- The rear rail of a walnut desk's frame, in full view from behind. It joins two legs and carries the back of the top.
- Datum: middle of its inner face, at the top's underside.
- Leg shoulders meet its ends at x = ±509. They are 75 mm high and 30 mm thick, with a 30 mm round on the lower outer edge, and press with 3.5 kN each.
- A corner block near each end brings a tenon, 26 mm wide, 74 mm high and 6 mm long, with its outer side at x = ±493. The tenon pulls toward the leg with 3.5 kN. Two 4 mm screws at x = ±480, 20 and 54 mm down, reach 23.3 mm past the inner face.
- Four cross rails butt on it at x = ±14 and ±437, each with 8 mm dowels 11 and 34 mm down, standing out 20 mm.
- Load: 600 N down, spread.
- 1,000 a year; heated room.

The section follows the leg shoulders, so that their round runs on along the rail: 75 × 30 mm with a 30 mm lower round. Solid walnut matches the legs. With the grain lengthwise, 600 N over 1,018 mm bends it by about 1 mm.

It is planed, cut to length, housed and rounded on a router, then drilled in a jig. Each housing is 26.2 mm wide and 6 mm deep. The wall toward the leg bears the tenon, and the 0.2 mm for glue lies at the other side. Outside the housing, 16 mm of wood remains. Its shear plane of 16 × 74 mm takes 3.5 kN at 3 MPa, even without glue. The housing runs through the full height, which suits a plain router pass.

Dowel holes are 22 mm deep and leave 8 mm to the show face; screw pilots are 24 mm deep. The outer edges of the ends have a 0.5 mm chamfer, which hides a small step at the leg.

The part in CadQuery (millimetres):

```python
"""Rear apron."""

import math

import cadquery as cq

width = 1200
seam_break = 0.5
glue_fit = 0.2
overhang = 1
apron_h = 75
apron_t = 30
notch_w = 401
post_w = 50
drawer_x = (post_w + notch_w) / 2
drawer_xs = (-drawer_x, drawer_x)
leg_r = apron_t
cove_r = 30
shoulder = leg_r + cove_r  # from the leg's axis to the seam
corner_r = leg_r + overhang
leg_x = width / 2 - corner_r
long_apron_l = 2 * (leg_x - shoulder)
pilot_d = 2.8
apron_pilot = 24
dowel_d = 8
dowel_hole = 22
dowel_zs = (-11, -34)
tenon_from, tenon_to, tenon_depth = 76, 102, 6  # along the apron, from the leg's axis
block_screw_at, block_screw_zs = (tenon_from + tenon_to) / 2, (-20, -54)
divider_t = 22
divider_xs = [x + side * (notch_w + divider_t) / 2 for x in drawer_xs for side in (-1, 1)]


def apron_pilots(length):
    x = length / 2 + shoulder - block_screw_at
    return [(side * x, z) for side in (-1, 1) for z in block_screw_zs]


def apron_housings(length):
    """Where each housing starts along x, and its width; the wall toward the leg bears, and the glue's room lies at the other."""
    x, wide = length / 2 + shoulder - tenon_from, tenon_to - tenon_from + glue_fit
    return [(-x, wide), (x - wide, wide)]


apron_dowels = [(x, z) for x in divider_xs for z in dowel_zs]


def apron_section(high):
    """Inner face on x = 0, lower edge on y = 0."""
    mid = apron_t * math.sqrt(0.5)
    return (
        cq.Sketch()
        .segment((0, high), (0, 0))
        .arc((0, 0), (-mid, apron_t - mid), (-apron_t, apron_t))
        .segment((-apron_t, apron_t), (-apron_t, high))
        .close()
        .assemble()
    )


def apron(length):
    """Inner face on y = 0, top edge on z = 0."""
    rail = (
        cq.Workplane("YZ", origin=(0, 0, -apron_h))
        .placeSketch(apron_section(apron_h))
        .extrude(length / 2, both=True)
    )
    rail = (
        rail.faces("<X or >X")
        .edges()
        .filter(lambda e: e.Center().y < -1 and e.Center().z < -1)
        .chamfer(seam_break)
    )
    for x, wide in apron_housings(length):
        housing = (
            cq.Workplane("XZ")
            .moveTo(x, -apron_h)
            .rect(wide, apron_h, centered=False)
            .extrude(tenon_depth)
        )
        rail = rail.cut(housing)
    pilots = (
        cq.Workplane("XZ")
        .pushPoints(apron_pilots(length))
        .circle(pilot_d / 2)
        .extrude(apron_pilot)
    )
    return rail.cut(pilots)


dowels = cq.Workplane("XZ").pushPoints(apron_dowels).circle(dowel_d / 2).extrude(dowel_hole)

result = apron(long_apron_l).cut(dowels)
```
